A chain sprocket and the gear that drives it turn together on this shaft, inside a window opener's gearbox.

Requirements, with heights from the shaft's lower end:
- Two ball bearings, 10 mm bore and 5 mm wide, at 0 to 5 and 30.5 to 35.5 mm. Their inner rings are 12.9 mm across outside, turn under the load and must be tight.
- Sprocket and gear have hexagonal bores, 11.05 mm across flats. Their hubs fill 25.2 mm between the bearings.
- The chain pulls with 400 N at 8 mm height; the gear's teeth push with 316 N at 23 mm.
- Torque is 8.9 N m, and 13.6 N m when the motor stalls. Speed is 10 rpm, both ways.
- Greased, indoors.
- 10,000 a year.

Drawn hexagon bar already has the shape that drives both hubs, so only the two journals are turned. There are no keys or splines to cut.

The hexagon is 11 mm across flats and 25.5 mm long, which leaves the hubs 0.3 mm of end play. Where it meets a journal it forms the bearing's shoulder. Its corners reach 12.7 mm across, just inside the 12.9 mm inner ring, so they cannot rub on the part that stands still.

The journals are 10.01 mm for a tight fit in the rings, with 0.5 mm chamfers to start them.

At stall, the hexagon sees only 13,600 / (0.188 × 11³) = 54 MPa in torsion. C45 therefore needs no hardening.

CAD program (CadQuery, mm):

```python
"""Output shaft."""

import math

import cadquery as cq

SHAFT_HEX = 11
BEARING_BORE = 10
BEARING_T = 5
LOW_BEARING_Z = 4
HIGH_BEARING_Z = 34.5

JOURNAL_D, JOURNAL_CHAMFER, SHAFT_LONG = BEARING_BORE + 0.01, 0.5, HIGH_BEARING_Z + BEARING_T - LOW_BEARING_Z

shaft = (
    cq.Workplane("XY")
    .circle(JOURNAL_D / 2)
    .extrude(SHAFT_LONG)
    .edges("%CIRCLE")
    .chamfer(JOURNAL_CHAMFER)
)
hexagon = (
    cq.Workplane("XY")
    .workplane(offset=BEARING_T)
    .polygon(6, SHAFT_HEX / math.cos(math.pi / 6))
    .extrude(SHAFT_LONG - 2 * BEARING_T)
)

result = shaft.union(hexagon)
```
